A robot hand is to stand at 45° on the arm's tool flange. Design the piece between them.

Datum: centre of the tool flange's face, z outward, x toward the side to which the hand leans.
- Tool flange: 63 mm diameter, 31.5 mm centring recess 6 mm deep, four M6 threads on a 50 mm circle at 0°, 90°, 180° and 270° from x, one 6 mm dowel there at 135°, which stands 4 mm out of the face.
- Hand's seat: centre at x 15.6, z 24.6 mm, facing 45° between x and z; outline about 46 by 34 mm, of which 20 mm lie toward the palm. The palm looks away from the flange, the back toward it.
- In the hand's 6 mm root wall, across and toward its back from that centre: clearance holes for M4 at ±11.5, −9.5; M4 threads at ±8.5, 6; 3 mm dowel holes at ±10, −1; an 8 mm wide slot down the middle for wires.
- A panel socket with M10 × 0.75 thread, reachable on the palm side, with wires into the hand.
- Load: 49 N at the fingertips, 162 mm beyond the seat.
- Dry indoor use; 1,000 a year.

The load is small: 49 N × 0.162 m = 8 N m at the seat. Access for screws and wires decides the shape.

A 9 mm disc carries a neck that blends from a circle into the hand's outline. That skewed form would take long to mill from solid, so it is investment cast in A356, and only seats and holes are machined.

The neck leans over the flange thread at 0°, where no screw could be put in. The other three M6 suffice; their heads sit in counterbores open to the side, over 3 mm of metal. A 3 mm high pilot centres the piece. The dowel only stops rotation, so its hole is a slot pointing at the centre and can't fight the pilot.

On the seat, two M4 enter from the hand. The two nearer the hand's back go in from behind, through 8 mm counterbores, into the hand's own threads. Two dowels locate it. A 14 mm pocket in the seat meets the socket's hole and leads its wires into the hand.

The model, in CadQuery:

```python
"""Hand adapter."""

import math
import cadquery as cq

DRAFT = math.tan(math.radians(1.5))
LEAD_IN = 0.5
PORT_THREAD = 10
TOOL_D, TOOL_PCD, TOOL_RECESS = 63, 50, 31.5  # ISO 9409-1-50-4-M6
SLIP = 0.03
ADAPTER_T, HAND_TILT, NECK_R, NECK_X = 9, 45, 20, 22
PALM_ROW = (23, -20, 14)  # half width, z from and to
PALM_FULLNESS = 3.6
PALM_SPLIT = 1.25
ROOT_T = 6
FOOT_SCREWS, TIE_SCREWS, FOOT_DOWELS = ([(-y, z), (y, z)] for y, z in ((11.5, -9.5), (8.5, 6), (10, -1)))  # screws and dowels between the hand and the adapter
TIE_L, TIE_SINK, WIRE_WAY = 25, 8, (-4, 14, 17)  # the screws nearer the hand's back come from behind, in counterbores; the way's z, diameter and depth
HAND_PORT, HAND_PORT_LEAN = (11, 0, -17), 14
PITCH = {4: 0.7}
CLEAR = {4: 4.5, 6: 6.6}
NECK = cq.Plane(
    cq.Location((0, 0, ADAPTER_T))
    * cq.Location((0, 0, 0), (1, 0, 0), 180)
    * cq.Location((0, 0, 0), (0, 1, 0), HAND_TILT)
)  # the hand's frame on the adapter


def polar(r, angle):
    return r * math.cos(math.radians(angle)), r * math.sin(math.radians(angle))


def bored(plane, spots, d, depth, start=0.5):
    """Round bores from start above the plane to depth below it."""
    return cq.Workplane(plane).workplane(offset=start).pushPoints(spots).circle(d / 2).extrude(-depth - start)


SECTION_POINTS = 48
ROUND = [polar(1, 360 * (k + 0.5) / SECTION_POINTS) for k in range(SECTION_POINTS)]


def faired(section):
    """A closed section with its points smoothed along it."""
    middle = sum(section, cq.Vector()) / SECTION_POINTS
    ring = [middle + (p - middle) / math.cos(math.pi / SECTION_POINTS) ** 4 for p in section]
    for _ in range(2):
        ring = [(p + q * 2 + r) / 4 for p, q, r in zip(ring[-1:] + ring, ring, ring[1:] + ring[:1])]
    return ring + ring[:1]


def lofted(root, mouth):
    """One fair surface between closed sections, shut at both ends."""
    root, mouth = faired(root), faired(mouth)
    rings = [[a + (b - a) * (k / 7) for a, b in zip(root, mouth)] for k in range(8)]
    side = cq.Face.makeSplineApprox(rings, tol=0.08, minDeg=3, maxDeg=3)
    ends = [
        cq.Face.makeFromWires(cq.Wire.assembleEdges([edge]))
        for edge in side.Edges()
        if (edge.startPoint() - edge.endPoint()).Length < 0.001
    ]
    return cq.Solid.makeSolid(cq.Shell.makeShell([side, *ends]))


PORT_FACE_D = 13
TOOL_DOWEL_AT = 135
TOOL_DOWEL = polar(TOOL_PCD / 2, TOOL_DOWEL_AT)


def palm_section(x):
    """The palm's outline across x; both halves lean in from the parting."""
    half, low, high = PALM_ROW
    points = []
    for u, v in ROUND:
        tall = high - PALM_SPLIT if u < 0 else PALM_SPLIT - low
        size = (abs(u) ** PALM_FULLNESS + abs(v) ** PALM_FULLNESS) ** (-1 / PALM_FULLNESS)
        points.append(cq.Vector(x, v * size * (half - 3 * DRAFT * tall * abs(u) * size), PALM_SPLIT - u * size * tall))
    return points


NECK_FACE = cq.Plane(NECK.toWorldCoords((NECK_X, 0, 0)), NECK.yDir, NECK.xDir)
NECK_PORT = cq.Plane(
    NECK.location * cq.Location(HAND_PORT) * cq.Location((0, 0, 0), (0, 1, 0), 180 + HAND_PORT_LEAN)
)
ADAPTER_GRIP, ADAPTER_SINK, ADAPTER_ANGLES = 3, 10.5, (90, 180, 270)  # the hand leans over the flange's fourth thread, which stays free
ADAPTER_SCREWS = [polar(TOOL_PCD / 2, a) for a in ADAPTER_ANGLES]
DOWEL_SLOT, DOWEL_SLOT_DEPTH = (7, 6 + SLIP), 4.5  # the pilot centres the adapter, so the dowel only stops it turning


def adapter_outside():
    pilot = TOOL_RECESS - SLIP
    outline = [(pilot - 1, -3), (pilot, LEAD_IN - 3), (pilot, 0), (TOOL_D, 0), (TOOL_D, ADAPTER_T - 2), (TOOL_D - 4, ADAPTER_T)]
    flange = (
        cq.Workplane("XZ")
        .polyline([(0, -3), *[(d / 2, z) for d, z in outline], (0, ADAPTER_T)])
        .close()
        .revolve(360, (0, 0, 0), (0, 1, 0))
    )
    mouth = [NECK.toWorldCoords(p) for p in palm_section(NECK_X)]
    root = [cq.Vector(-u * NECK_R, -v * NECK_R, ADAPTER_T - 1) for u, v in ROUND]
    return flange.union(cq.Workplane(obj=lofted(root, mouth)))


# open counterbores
counterbores = (
    cq.Workplane("XY", origin=(0, 0, ADAPTER_GRIP))
    .polarArray(TOOL_PCD / 2 + 5, ADAPTER_ANGLES[0], 90, len(ADAPTER_ANGLES), fill=False)
    .slot2D(10 + ADAPTER_SINK, ADAPTER_SINK)
    .extrude(40)
)

# It points at the pilot.
dowel_slot = cq.Workplane("XY").center(*TOOL_DOWEL).slot2D(*DOWEL_SLOT, TOOL_DOWEL_AT).extrude(DOWEL_SLOT_DEPTH)

way_z, way_d, way_depth = WIRE_WAY
tie_grip = TIE_L - ROOT_T
result = (
    adapter_outside()
    .cut(counterbores)
    .cut(bored(NECK_FACE, [(0, way_z)], way_d, way_depth, 1))
    .cut(cq.Workplane(NECK_PORT).circle(PORT_FACE_D / 2).extrude(5))
    .cut(bored(NECK_FACE, TIE_SCREWS, TIE_SINK, tie_grip + 25, -tie_grip))
    .cut(dowel_slot)
    .cut(cq.Workplane("XY").pushPoints(ADAPTER_SCREWS).circle(CLEAR[6] / 2).extrude(ADAPTER_GRIP + 0.5))
    .cut(bored(NECK_FACE, FOOT_SCREWS, 4, 11.5))
    .cut(bored(NECK_FACE, FOOT_SCREWS, 4 - PITCH[4], 11.5 + 3 * PITCH[4]))  # the drill's run beyond a blind thread
    .cut(bored(NECK_FACE, TIE_SCREWS, CLEAR[4], tie_grip + 0.5))
    .cut(bored(NECK_FACE, FOOT_DOWELS, 3 + SLIP, 6))
    .cut(bored(NECK_PORT, [(0, 0)], PORT_THREAD, 10.5))
)
```
